A pipette's volume counter needs its middle wheel, the tens. Heights are from the wheel's underside.

It turns freely on a round hub, 11.0 mm across at 0 and 10.9 mm at 6. The next wheel begins at 6, and the cage round it has a 16.5 mm bore. Two nylon pinions stand on one pin, 10.5 mm from the axis: eight teeth, module 0.75, 20° pressure angle. The lower one drives this wheel, with all its teeth present from −1.2 to 0.9, and must move it one digit for each quarter turn. The upper one must be given a quarter turn once per turn of this wheel and be locked in between. It has every second tooth from 3.3 to 4.8 and all eight from 4.8 to 6.9.

Ten positions are read from the side. Loads are fingertip only. We need 50,000 a year, and it has to run dry.

A quarter turn of an eight-tooth pinion is two teeth, so one digit in ten means 20 teeth on this wheel. They fill the bottom 1.3 mm, at a pitch diameter of 15 mm. Above them a plain 16 mm drum carries ten ticks and does the locking: two of the upper pinion's long teeth ride on it and can't turn.

On top stand two teeth, 1.6 mm high, which give the upper pinion its quarter turn. A notch in the drum below them, 1.5 mm high, lets the long tooth through at that moment. Without it the carry would jam.

I mould it in acetal, which runs dry against nylon pinions. The teeth are thinned by 0.24 mm for backlash, and the bore clears the hub by 0.1 mm a side. The mould parts round the drum, between ticks and notch, so both sets of teeth draw straight. The gate sits in a pocket 0.6 mm deep under the notch, where its stub can't touch the pinion.

With ticks alone all ten positions would look alike, so a laser marks the digits 0 to 9 on the drum, one midway between each two ticks. They stand upright, 1.8 mm high from 1.4 to 3.2, and end 0.1 mm below the band on which the pinion's long teeth ride. Ink won't do: it holds poorly on acetal, and the wheel can rise 0.2 mm, which brings the digits' top edge under those teeth. The acetal is a white grade made for laser marking, on which the digits come out dark. The 0 is at +y, and the rest follow clockwise, seen from above, which puts the notch between 4 and 5.

The part in build123d (millimetres):

```python
"""Tens wheel."""

import math
from build123d import *

DRAFT = 0.01  # mm a mm, on long moulded faces
GATE_W = 1.2
GATE_SUNK = 0.6
SUB = Mode.SUBTRACT
ON_BASE = (Align.CENTER, Align.CENTER, Align.MIN)
SCREW_COLLAR_D = 8.5
SLOT_W = 2
SLOT_R = 3.2
MODULE = 0.75
WHEEL_TEETH = 20
PINION_TEETH = 8
PINION_STEP = 1.5
TOOTH_PLAY = {WHEEL_TEETH: 0.24, PINION_TEETH: 0.08}
DRUM_R = 8
WHEEL_STEP = 6
GEAR_T = 1.3
CARRY_T = 1.6
TICK_L = 1.2
HUB_D = 11
WHEEL_PLAY = 0.1
COLLAR_PLAY = 0.05
RACE_R = 6.8
WAIST_H = 8.5
DRIVE_TAB_H = 2.8
WHEEL_GATE_H = 2
CARRY_ANGLE = 360 / WHEEL_TEETH - 90


def polygon(plane, *points):
    """A sketch through points (u, v), or (u, v, corner radius)."""
    with BuildSketch(plane) as sketch:
        Polygon(*[p[:2] for p in points], align=None)
        for p in points:
            if len(p) == 3:
                fillet(sketch.vertices().sort_by_distance((*p[:2], 0))[0], p[2])
    return sketch.sketch


def spin(*points, at=(0, 0), mode=Mode.ADD):
    """Revolves a profile of (radius, height) points about an upright axis."""
    return revolve(Pos(*at) * polygon(Plane.XZ, *points), Axis((*at, 0), (0, 0, 1)), mode=mode)


def post(r, z0, z1, at=(0, 0), mode=Mode.ADD):
    """A round boss or hole with draft: radius r at z0, narrowing toward z1."""
    return spin((0, z0), (r, z0), (r - DRAFT * abs(z1 - z0), z1), (0, z1), at=at, mode=mode)


def block(x, y, z, mode=Mode.ADD):
    """A box between pairs of coordinates."""
    with Locations((x[0], y[0], z[0])):
        return Box(x[1] - x[0], y[1] - y[0], z[1] - z[0], align=Align.MIN, mode=mode)


def teeth(count, tip, angles):
    """Involute teeth at the given angles, on their root circle."""
    pitch_r = MODULE * count / 2
    base, root = pitch_r * math.cos(math.radians(20)), pitch_r - 1.25 * MODULE
    unwound = lambda r: math.tan(math.acos(base / r)) - math.acos(base / r)
    half = lambda r: (math.pi * MODULE / 2 - TOOTH_PLAY[count]) / (2 * pitch_r) + unwound(pitch_r) - unwound(max(r, base))
    flank = [(r * math.cos(half(r)), r * math.sin(half(r))) for r in (root - 0.2, base, (base + tip) / 2, tip)]
    other = [(x, -y) for x, y in flank]
    with BuildSketch() as tooth:
        with BuildLine():
            ThreePointArc(*flank[1:])
            ThreePointArc(*other[1:])
            Line(flank[3], other[3])
            Polyline(flank[1], flank[0], other[0], other[1])
        make_face()
    with BuildSketch() as sketch:
        Circle(root)
        add([Rot(0, 0, angle) * tooth.face() for angle in angles])
    return sketch.sketch


place = 1
ticks = 10

step, driven, carries = 360 / WHEEL_TEETH, place > 0, place < 2
bore, hub, waist = HUB_D / 2 + WHEEL_PLAY - DRAFT * WHEEL_STEP * (place - 1), 3 * WHEEL_STEP - 0.3, SCREW_COLLAR_D / 2 + COLLAR_PLAY
low, top = (0, GEAR_T, GEAR_T + 0.5)[place], WHEEL_STEP - 0.2 - CARRY_T * carries
with BuildPart() as part:
    spin((0, low), (DRUM_R, low), (DRUM_R, top), (0, top))
    with Locations((0, 0, low)), PolarLocations(DRUM_R, ticks, 90 + step * driven):  # tens and hundreds are read between two ticks, by digits that a laser marks and that have no shape here
        Box(0.3, 0.3, TICK_L, align=ON_BASE, mode=SUB)
    if driven:
        extrude(teeth(WHEEL_TEETH, DRUM_R + 0.1, [step * (k + 0.5) for k in range(WHEEL_TEETH)]), low)
    if carries:  # the notch between the two teeth lets the pinion's long tooth through
        with BuildSketch(Plane.XY.offset(top - PINION_STEP)):
            with PolarLocations(DRUM_R, 1, CARRY_ANGLE):
                Rectangle(4, 2.2)
            add(teeth(WHEEL_TEETH, DRUM_R + 0.1, [step * k - 90 for k in (0.5, 1.5)]), mode=SUB)
        extrude(amount=PINION_STEP, mode=SUB)
        extrude(Pos(0, 0, top) * teeth(WHEEL_TEETH, DRUM_R + 0.1, [step * k - 90 for k in (0.5, 1.5)]), CARRY_T)
    Cylinder(DRUM_R, WHEEL_STEP, align=ON_BASE, mode=Mode.INTERSECT)  # the teeth end flush with the drum
    if carries:  # the gate's pocket lies under the notch, below the pinion
        with Locations((0, 0, WHEEL_GATE_H)), PolarLocations(DRUM_R, 1, CARRY_ANGLE):
            Box(2 * GATE_SUNK, GATE_W, PINION_STEP, align=ON_BASE, mode=SUB)
    if driven:
        post(bore, 0, WHEEL_STEP, mode=SUB)
    else:  # not run for this wheel: it shapes the units wheel, which has the hub that the tens wheel turns on
        post(HUB_D / 2 + DRAFT * (WHEEL_STEP - top), top, hub)
        spin((0, 0), (waist + DRAFT * WAIST_H, 0), (waist, WAIST_H), (waist + DRAFT * (hub - WAIST_H), hub), (0, hub), mode=SUB)
        spin((5.6, 0), (RACE_R + WHEEL_PLAY, 0), (RACE_R + WHEEL_PLAY, 1.8), (5.7, 1.8), mode=SUB)
        block((SLOT_R + 0.1, 5), (0.025 - SLOT_W / 2, SLOT_W / 2 - 0.025), (0, DRIVE_TAB_H))

result = part.part
```
